- Drives the output wheel of a steering servo, the most heavily loaded mesh in the train.
- Datum: the face it stands on, z = 0, on its own axis. That face is the top of another gear on the same pin.
- Pin: fixed, hardened, 2 mm m6.
- Output wheel: steel, 32 teeth, module 0.5, 20°, shift -0.35, 10.75 mm away, z 0 to 3.0.
- Wheel that turns this pinion: steel, 4.40 mm bore, 1.8 mm thick, its underside at z 3.4.
- Thrust face above: z 5.45, to be met by this pinion and not by the wheel. Allow 0.15 mm of end play.
- Beside: a 10 mm turning crown, 9.0 mm away, up to z 3.0.
- Load: 113 N along the pitch line at stall; 0.34 N m from the wheel. About 330 rpm, greased.
- Needed: 20,000 a year.

What settles this piece is 113 N on a face of 3.0 mm. Root stress is about 113 / (3.0 x 0.5 x 0.3) = 250 MPa, and flank pressure near 1,400 MPa. Stainless steel 420 hardened to 52 HRC takes both.

Centres of 10.75 mm at module 0.5 give 43 teeth, so 11 are left for the pinion. A shift of +0.35 all but removes their undercut and balances the output wheel's -0.35. At 6.85 mm over the tips it clears the crown by almost 0.6 mm.

The teeth are 3.4 mm long. Above them a 4.42 mm spigot takes the wheel with 0.02 mm of press. It is 1.9 mm long, so its end stands 0.1 mm proud as the thrust face. It is also smaller than the 4.6 mm root circle, which lets the hob run out.

The bore is reamed to 2.025 mm, since it closes slightly when the wheel is pressed on.

The part in FreeCAD (millimetres):

```python
"""Pinion 3."""

import math
import FreeCAD as App
import Part
from FreeCAD import Vector

EDGE_BREAK = 0.15
PINION_3 = (0.5, 11, 0.35, 0.01)
PRESSURE_ANGLE = 20
FACE_3 = 1.8
FACE_4 = 3.0
GEAR_GAP = 0.4
PINION_3_BORE = 2.025
METAL_PRESS = 0.02
THRUST_H = 0.1  # the spigot's end stands THRUST_H proud of the wheel
SPIGOT_3_D = 4.4
SPIGOT_3_L = FACE_3 + THRUST_H
PINION_3_L = FACE_4 + GEAR_GAP


def polar(r, angle):
    return Vector(r * math.cos(angle), r * math.sin(angle), 0)


def tip_d(gear):
    module, teeth, shift, _ = gear
    return module * (teeth + 2 + 2 * shift)


def spline(points):
    curve = Part.BSplineCurve()
    curve.interpolate(points)
    return curve.toShape()


def gear_outline(gear):
    """Involute spur teeth with rounded roots, one tooth on +x."""
    module, teeth, shift, backlash = gear
    alpha, pitch = math.radians(PRESSURE_ANGLE), module * teeth / 2
    base, tip, root = pitch * math.cos(alpha), tip_d(gear) / 2, pitch + module * (shift - 1.25)
    foot = root + 0.2 * module
    start = max(base, foot)
    involute = lambda a: math.tan(a) - a
    thickness = module * (math.pi / 2 + 2 * shift * math.tan(alpha)) - backlash
    half = lambda r: thickness / (2 * pitch) + involute(alpha) - involute(math.acos(min(base / r, 1)))
    radii = [start + (tip - start) * (k / 4) ** 1.5 for k in range(5)]
    step = 2 * math.pi / teeth
    edges = []
    for at in (k * step for k in range(teeth)):
        rising = [polar(r, at - half(r)) for r in radii]
        falling = [polar(r, at + half(r)) for r in reversed(radii)]
        foot_in, foot_out = polar(foot, at - half(start)), polar(foot, at + half(start))
        if start > foot:
            edges.append(Part.LineSegment(foot_in, rising[0]).toShape())
        edges.append(spline(rising))
        edges.append(Part.Arc(rising[-1], polar(tip, at), falling[0]).toShape())
        edges.append(spline(falling))
        if start > foot:
            edges.append(Part.LineSegment(falling[-1], foot_out).toShape())
        edges.append(Part.Arc(foot_out, polar(root, at + step / 2), polar(foot, at + step - half(start))).toShape())
    return Part.Face(Part.Wire(edges))


gear = PINION_3
length = PINION_3_L
bore = PINION_3_BORE
spigot_d = SPIGOT_3_D
spigot_l = SPIGOT_3_L

part = gear_outline(gear).extrude(Vector(0, 0, length))

spigot = Part.makeCylinder((spigot_d + METAL_PRESS) / 2, spigot_l, Vector(0, 0, length))
end_edges = [e for e in spigot.Edges if abs(e.CenterOfMass.z - (length + spigot_l)) < 1e-4]
spigot = spigot.makeChamfer(EDGE_BREAK, end_edges)
part = part.fuse(spigot).removeSplitter()

part = part.cut(Part.makeCylinder(bore / 2, length + spigot_l + 2, Vector(0, 0, -1)))

result = part
Part.show(result)
```
